The fingers pull on the inner side of a hedge shear's grip for hundreds of strokes, often with wet gloves. Give them a soft surface there.

The hard grip body is PP and has a recess ready. Distances run back from the point where the grip's axis meets its front end, and across from that axis. The front end slants, and stands about 4.5 mm further forward on the inner side. The recess runs from about 2 to 127 mm and wraps round the top and bottom, up to about 7 mm past the axis. Its floor is almost straight, 16 to 16.5 mm from the axis on the inner side. Along the top and bottom edges of the recess the hard surface stands 1.9 mm above the floor; on the inner side it stands about 3 mm above it at the front end and 4 mm at the rear. The pad should end a little below the hard surface.

The pad must not peel or creep under a 200 N pull. It may reach 30 mm from the axis. It sees sun, sap and rain. 100,000 a year.

Peeling is the danger, so I mould the pad straight into its recess in a TPE that bonds to PP, with no glue. At 70 Shore A it is soft to the touch but firm enough for a 200 N pull.

The basic thickness is 1.5 mm, which leaves the edge 0.4 mm below the hard rim, so a finger can't catch it and lift it. The floor is nearly straight, so the shape for the hand comes from the pad itself. It thickens to about 5.5 mm in a swell roughly 50 mm behind the front end, which settles between the fingers and stops the hand sliding. It thins again behind that, and rises toward the butt.

The pad wraps round the top and bottom of the grip, which gives the bond more area and holds the pad against a sideways pull. Its ends have 1 degree of draft.

The model, in FreeCAD:

```python
"""Finger pad."""

from math import copysign, cos, pi, radians, sin, tan
import FreeCAD as App
import Part
from FreeCAD import Vector

DRAFT = 1
TUBE_H = 20
GRIP_L, MOUTH_SLANT, BUTT_SLANT = 150, 14, 7
GRIP_ROWS = [(0, -19, 19.5, 14, 2.2), (-6, -18, 19, 14, 2.2), (-14, -18, 18, 14, 2.2),
             (-28, -18, 18, 14, 2.3), (-40, -17.5, 19, 14, 2.4), (-47, -17.5, 20.5, 14, 2.4),
             (-53, -17.5, 22, 14, 2.4), (-60, -17.5, 21, 14, 2.4), (-74, -17.5, 18.5, 13.5, 2.5),
             (-92, -17.5, 17.5, 13.5, 2.5), (-110, -17.5, 18, 13, 2.5), (-128, -18, 20, 12.5, 2.4),
             (-139, -18.5, 21.5, 12, 2.4), (-146, -17.5, 21, 10, 2.5), (-GRIP_L, -14, 17.5, 3.5, 2.5)]
FINGER_PAD = [(-126.5, 26), (-127.5, 13), (-122.5, 1), (-110, -6.5), (-97, -4.5), (-72, -1),
              (-42, -4.5), (-26, -7), (-9, 1), (-4, 10), (-2, 26)]
SKIN, CORE_INNER_Y = 1.5, 16.5  # the finger pad thickens over the swell


def clamped_spline(points, start, end):
    """A smooth cubic through the points, with exact end derivatives."""
    steps = [a.distanceToPoint(b) for a, b in zip(points, points[1:])]
    count = len(steps)

    # tridiagonal system for the derivatives at the points
    ratios, parts = [0.0], [start]
    for i in range(1, count):
        before, after = steps[i - 1], steps[i]
        pull = ((points[i] - points[i - 1]) * (after / before)
                + (points[i + 1] - points[i]) * (before / after)) * 3
        pivot = 2 * (before + after) - after * ratios[i - 1]
        ratios.append(before / pivot)
        parts.append((pull - parts[i - 1] * after) * (1 / pivot))
    slopes = [end]
    for i in reversed(range(count)):
        slopes = [parts[i] - slopes[0] * ratios[i]] + slopes

    poles = [points[0], points[0] + start * (steps[0] / 3)]
    for i in range(1, count):
        a = points[i - 1] + slopes[i - 1] * (steps[i - 1] / 3)
        b = points[i] - slopes[i] * (steps[i - 1] / 3)
        poles.append(b + (b - a) * (steps[i] / steps[i - 1]))
    poles += [points[-1] - end * (steps[-1] / 3), points[-1]]

    knots = [0.0]
    for step in steps:
        knots.append(knots[-1] + step)
    curve = Part.BSplineCurve()
    curve.buildFromPolesMultsKnots(poles, [4] + [1] * (count - 1) + [4], knots, False, 3)
    return curve


def grip_section(x, y0, y1, high, fullness, inset=0):
    """A full oval across the grip, its inner side slanted forward."""
    slant = tan(radians(MOUTH_SLANT + (MOUTH_SLANT - BUTT_SLANT) * x / GRIP_L))
    points = []
    for turn in (k * pi / 8 for k in range(9)):
        across, up = (copysign(round(abs(v), 9) ** (2 / fullness), v) for v in (cos(turn), sin(turn)))
        y = (y0 + y1) / 2 + across * ((y1 - y0) / 2 - inset)
        points.append(Vector(x + y * slant, y, up * (high - inset)))
    top = clamped_spline(points, Vector(0, 0, 1), Vector(0, 0, -1)).toShape()
    return Part.Wire([top, top.mirror(Vector(0, 0, 0), Vector(0, 0, 1))])


def grip_body():
    return Part.makeLoft([grip_section(*row) for row in GRIP_ROWS], True, False, False, 8)


def pad_field(pad):
    """A pad's outline, carried through the grip, its ends drafted."""
    middle = (pad[0][0] + pad[-1][0]) / 2
    rims = []
    for z in (-TUBE_H, 0, TUBE_H):
        stretch = 1 + abs(z) * tan(radians(DRAFT)) / (pad[-1][0] - middle)
        points = [Vector(middle + (x - middle) * stretch, y, z) for x, y in pad]
        curve = Part.BSplineCurve()
        curve.interpolate(points)
        rims.append(Part.Wire([curve.toShape(), Part.LineSegment(points[-1], points[0]).toShape()]))
    return Part.makeLoft(rims, True, True)


def pad_room(pad):
    core = Part.makeLoft([grip_section(x, y0, min(y1, CORE_INNER_Y + SKIN), high, fullness, SKIN)
                          for x, y0, y1, high, fullness in GRIP_ROWS], True, False, False, 8)
    return pad_field(pad).cut(core)


result = grip_body().common(pad_room(FINGER_PAD))
Part.show(result)
```
